Please design the piece that holds a 480 W pusher motor in a drone's nylon fairing. Thrust is 18 N forward, torque 0.35 N m at 11,000 rpm, and the motor's base gets hot.

Datum: the motor axis, seen from behind, 0° to the right.

- Motor: four M3 threads, 5.5 mm deep, 25 mm apart across and 19 mm apart up and down. Shaft end and clip stand 2.5 mm out of its base, 7 mm across.
- Fairing: inner radius 24.3 mm. At 90°, 225° and 315° it has pads 10 mm wide, with faces at radius 20.6. Shoulders in front of them reach in to radius 18.
- At each pad an M3 × 8 screw enters radially, 3 mm behind the shoulder. Its head rests at radius 22.5 on a 2 mm sleeve that must bear on your part.
- Three 3.5 mm motor leads pass side by side under the axis, at radius 19. Cooling air leaves round the motor.

100 a year.

Heat and screw preload together rule out nylon, which would creep, so the mount is milled from 6061 flat bar. At 100 a year that needs no tooling beyond a drilling jig.

A hub of 16.5 mm radius covers the motor's screw heads, and leaves nearly 8 mm to the fairing for air and the three leads. Three arms, 8 mm wide, reach out to radius 20.5, where the sleeves bear on their flat ends. Thrust presses the arms onto the shoulders. Torque adds only 0.35 / (3 × 0.0205) = 6 N at each screw.

The thickness of 6 mm leaves 1.5 mm of metal on each side of a radial M3 thread. The threads are 6.75 mm deep for 6 mm of screw. The top one's drill hole ends 1.8 mm short of the upper motor hole. An 8 mm bore clears the shaft's clip, and 2.5 mm fillets join the arms to the hub.

The model, in FreeCAD:

```python
"""Motor mount."""

import math
import FreeCAD as App
import Part
from FreeCAD import Vector

MOUNT_T = 6
MOUNT_HUB_R = 16.5
MOUNT_R = 20.5
MOUNT_ARM_W = 8
MOUNT_BORE = 8
MOUNT_ARMS = (90, 225, 315)
MOUNT_FILLET = 2.5
MOUNT_TAP = 6.75
MOUNT_DRILL = 7.5
MOTOR_HOLES = [(12.5, 0), (0, 9.5), (-12.5, 0), (0, -9.5)]  # M3 on the 19 x 25 motor cross
ORIGIN = Vector(0, 0, 0)
Z = Vector(0, 0, 1)

# the hub's seam lies inside the first arm
hub = Part.makeCylinder(MOUNT_HUB_R, MOUNT_T).rotated(ORIGIN, Z, MOUNT_ARMS[0])
arm = Part.makeBox(MOUNT_R, MOUNT_ARM_W, MOUNT_T, Vector(0, -MOUNT_ARM_W / 2, 0))
mount = hub.multiFuse([arm.rotated(ORIGIN, Z, angle) for angle in MOUNT_ARMS]).removeSplitter()

corners = [
    e for e in mount.Edges
    if abs(e.CenterOfMass.z - MOUNT_T / 2) < 0.01
    and abs(math.hypot(e.CenterOfMass.x, e.CenterOfMass.y) - MOUNT_HUB_R) < 0.01
]
mount = mount.makeFillet(MOUNT_FILLET, corners)

holes = [Part.makeCylinder(MOUNT_BORE / 2, MOUNT_T + 2, Vector(0, 0, -1))]
for x, y in MOTOR_HOLES:
    holes.append(Part.makeCylinder(1.7, MOUNT_T + 2, Vector(x, y, -1)))
mount = mount.cut(holes)

for angle in MOUNT_ARMS:  # M3, drilled deeper than it is tapped
    for radius, depth in ((1.5, MOUNT_TAP), (1.25, MOUNT_DRILL)):
        hole = Part.makeCylinder(radius, depth, Vector(MOUNT_R, 0, MOUNT_T / 2), Vector(-1, 0, 0))
        mount = mount.cut(hole.rotated(ORIGIN, Z, angle))

result = mount.removeSplitter()
Part.show(result)
```
